The body is the outer conductor of an SMA antenna plug and the fixed post on which the antenna swivels. Measured up from its mating face, the jack offers a 4.6 mm recess 1.9 mm deep, with its contact ring outside 4.1 mm diameter; a coupling shell of 5.7 mm bore presses down at 4.3 mm with up to 630 N, and has a 5.0 mm hole from there to 5.6 mm. The antenna's knuckle has a 5.04 mm bore from 5.8 to 16.2 mm, which narrows above 12.6 mm to 4.96 mm at its end, two inward catches of 4.56 mm diameter between 7.0 and 9.25 mm, and a 25 degree stop rib above 12.8 mm, 1.8 mm from the axis. A 3.5 x 1 mm O-ring must drag in that bore. The centre line is a 0.92 mm pin in PTFE, then a 1 mm insulated lead, at about 50 ohm. Knocks load the stop with 0.42 N m. Make 5,000 a year, for damp air.

Contact, clamp load and thin sections call for metal: C360 brass, turned, with the key milled, then gilded.

The nose is 4.55 mm across. A 2.9 mm seat for the PTFE leaves a 0.82 mm wall and gives about 47 ohm. The nose bears on 2.35 mm² of the jack's ring, so 630 N makes 270 MPa, close to the limit of half-hard brass. A 3.2 mm groove at the seat's inner end locks the insulator. Behind it a 1.4 mm bore carries the lead.

The flange is 5.5 mm wide, and the 4.94 mm stem runs with 0.1 mm play in the knuckle. A 4.5 mm neck, 2.3 mm long, takes the catches. A groove of 3.5 mm root diameter squeezes the O-ring by 23%.

At the stem's end, a 15 degree key stands on a 3 mm core and meets the rib after 160 degrees each way. Its root has 0.6 mm radii. The stop still needs a trial.

CAD program (CadQuery, mm):

```python
"""Plug body."""

from math import radians, tan
import cadquery as cq

SMA_NOSE_D = 4.55
SET_BACK = 0.1  # of insulators and contacts, so that only the outer conductors butt
GRIP_L = 8
NUT_REACH = 2.4
NUT_CORE_L = 6.7
FLANGE_D, FLANGE_Z, NOSE_EDGE, STEM_D, STEM_L, STEM_BORE, END_PLAY, LEAD_IN = 5.5, 2.2, 0.05, 4.94, 10.3, 1.4, 0.2, 0.3
DIELECTRIC_D = 2.9
INSULATOR_L = 3.4
LOCK_D = 3.2
LOCK_L = 0.8
FLANGE_TOP, STEM_Z = NUT_CORE_L - NUT_REACH, GRIP_L + END_PLAY - NUT_REACH
BODY_L = STEM_Z + STEM_L
NECK_D = 4.5
NECK_Z = 1.2
NECK_L = 2.3
RING_BORE = 3.5
GLAND_Z = 4.4
GLAND_L = 1.5
KEY_Z = 6.8
KEY_D = 4.8
KEY_CORE_D = 3
KEY_ROOT_R = 0.6
KEY_ANGLE = 15


def sector(radius, angle):
    """The corners of a wedge about -X that reaches past this radius."""
    return [(0, 0), *[(-2 * radius, side * 2 * radius * tan(radians(angle / 2))) for side in (-1, 1)]]


def plug_body_profile():
    """Radius and height from the mating face: outer conductor, flange and stem, before grooves and key."""
    nose, stem, step = SMA_NOSE_D / 2, STEM_D / 2, STEM_Z + KEY_Z
    return [(nose - NOSE_EDGE, 0), (nose, LEAD_IN), (nose, FLANGE_Z), (FLANGE_D / 2, FLANGE_Z), (FLANGE_D / 2, FLANGE_TOP),
            (stem, FLANGE_TOP), (stem, step - LEAD_IN), (KEY_D / 2, step), (KEY_D / 2, BODY_L - LEAD_IN), (KEY_D / 2 - LEAD_IN, BODY_L)]


body = (
    cq.Workplane("XZ")
    .polyline([(0, 0), *plug_body_profile(), (0, BODY_L)])
    .close()
    .revolve(360, (0, 0, 0), (0, 1, 0))
)
for d, z, length in (NECK_D, NECK_Z, NECK_L), (RING_BORE, GLAND_Z, GLAND_L):
    groove = cq.Workplane("XY", origin=(0, 0, STEM_Z + z)).circle(STEM_D).circle(d / 2).extrude(length)
    body = body.cut(groove)

# The stem's end is cut away round the key
key_plane = cq.Workplane("XY", origin=(0, 0, STEM_Z + KEY_Z))
key = key_plane.polyline(sector(STEM_D, KEY_ANGLE)).close().extrude(STEM_L)
waste = (
    key_plane.circle(STEM_D).circle(KEY_CORE_D / 2).extrude(STEM_L)
    .cut(key)
    .edges("|Z")
    .edges(cq.selectors.BoxSelector(
        (-KEY_CORE_D / 2, -KEY_CORE_D / 2, STEM_Z + KEY_Z),
        (0, KEY_CORE_D / 2, STEM_Z + KEY_Z + STEM_L),
    ))
    .fillet(KEY_ROOT_R)
)
body = body.cut(waste)

body = body.faces("<Z").workplane(origin=(0, 0, 0)).cboreHole(STEM_BORE, DIELECTRIC_D, SET_BACK + INSULATOR_L)

# The insulator's bead springs into this groove
lock = cq.Workplane("XY", origin=(0, 0, SET_BACK + INSULATOR_L)).circle(LOCK_D / 2).extrude(-LOCK_L)

result = body.cut(lock)
```
